Design the arm of a racing drone that carries two motors. Distances run outward from the hub's centre.

- The hub grips a 12 mm outside diameter from 32 to 61 mm. An upright hexagonal post, 4.7 mm across flats, passes through at 36.3.
- Motor mounts grip the same diameter at 211 to 235 and 388 to 412 mm. Upright M3 screws pass through at 215, 231, 392 and 408. Locating pegs of 2 mm enter from above and below at 223 and 400.
- A push-on end cap covers the last 8.5 mm.
- Each motor has three 1.7 mm wires. They come in from one side, inboard of the motor, at 45 degrees, lying flat in a soft sleeve 6.4 x 2.9 mm. All six run inside the arm and leave at the hub end.

Each motor lifts 14 N, at 223 and 400 mm. The outer end may rise 10 mm at most. We build 240 arms a year for outdoor use, with crashes.

With the outside fixed at 12 mm, the wall sets the stiffness. A 1 mm wall in 7075-T6 lets the tip rise 6.8 mm; 0.5 mm would let it rise 12. The 10 mm bore also leaves 3.5 mm on either side of an M3 screw for the wires.

The arm is sawn from stock tube to 390 mm, from 31.5 to 421.5, which leaves 1 mm between cap and outer mount. It is then cross-drilled, slotted and anodised.

- The root hole is 5.6 mm, since the post measures 5.4 across its corners.
- Screw holes are 3.2 mm and peg holes 2.2.
- Two slots, 12 x 2.7 mm, let the wires in 38 mm inboard of each motor. They lie at mid-height, where lift stresses the wall least, and squeeze the 2.9 mm sleeve so that it stays put.
- The bore is chamfered at the hub end, where the wires leave, and the cross holes are broken at their outer rims. The countersink misses the sides of the root hole, which lie 0.7 mm below the tube's crown, and leaves every hole sharp inside, where the wires run. These edges and the slots' must be deburred before anodising, by hand outside and with an abrasive brush through the bore.

Full lift stresses the tube most at the hub's edge, 61 mm out: 7014 N mm on a section of 527 mm^4 gives 80 MPa. At the first inner screw hole the net section carries 49 MPa. 7075-T6 yields at about 500.

CAD program (CadQuery, mm):

```python
"""Arm tube. Along x, from the hub's axis. The root post and two screws of each motor pass through it, and two pegs of each motor mount enter it, from above and below."""

import cadquery as cq

MOTOR_U = {"inner": 223, "outer": 400}
M3_CLEAR = 3.2
LEAD_IN = 0.3
PEG_HOLE_D = 2.2
ROOT_POST_U = 36.3
ARM_D, ARM_L, ARM_START_U = 12, 390, 31.5
ARM_WALL = 1
ROOT_HOLE_D = 5.6
SLOT_L, SLOT_W, SLOT_BACK = 12, 2.7, 38  # way in for the phase wires, on the neutral axis, inboard of each motor
MOTOR_PCD = 16  # the "16 x 16" motor base: four M3 on a 16 mm circle
ARM_SCREW_U = [u + side * MOTOR_PCD / 2 for u in MOTOR_U.values() for side in (-1, 1)]
ARM_SLOT_U = [u - SLOT_BACK for u in MOTOR_U.values()]

tube = (
    cq.Workplane("YZ")
    .workplane(offset=ARM_START_U)
    .circle(ARM_D / 2)
    .circle(ARM_D / 2 - ARM_WALL)
    .extrude(ARM_L)
)
tube = tube.faces("<X").edges(cq.selectors.RadiusNthSelector(0)).chamfer(LEAD_IN)  # where the wires leave

for d, stations in ((ROOT_HOLE_D, [ROOT_POST_U]), (M3_CLEAR, ARM_SCREW_U), (PEG_HOLE_D, MOTOR_U.values())):
    for side in (1, -1):
        plane = cq.Plane(origin=(0, 0, side * ARM_D / 2), xDir=(1, 0, 0), normal=(0, 0, side))
        tube = (
            tube.copyWorkplane(cq.Workplane(plane))
            .pushPoints([(u, 0) for u in stations])
            .cskHole(d, d + 2 * LEAD_IN, 90, depth=ARM_D / 2)
        )

slots = (
    cq.Workplane("XZ")
    .pushPoints([(u, 0) for u in ARM_SLOT_U])
    .slot2D(SLOT_L, SLOT_W)
    .extrude(ARM_D)
)

result = tube.cut(slots)
```
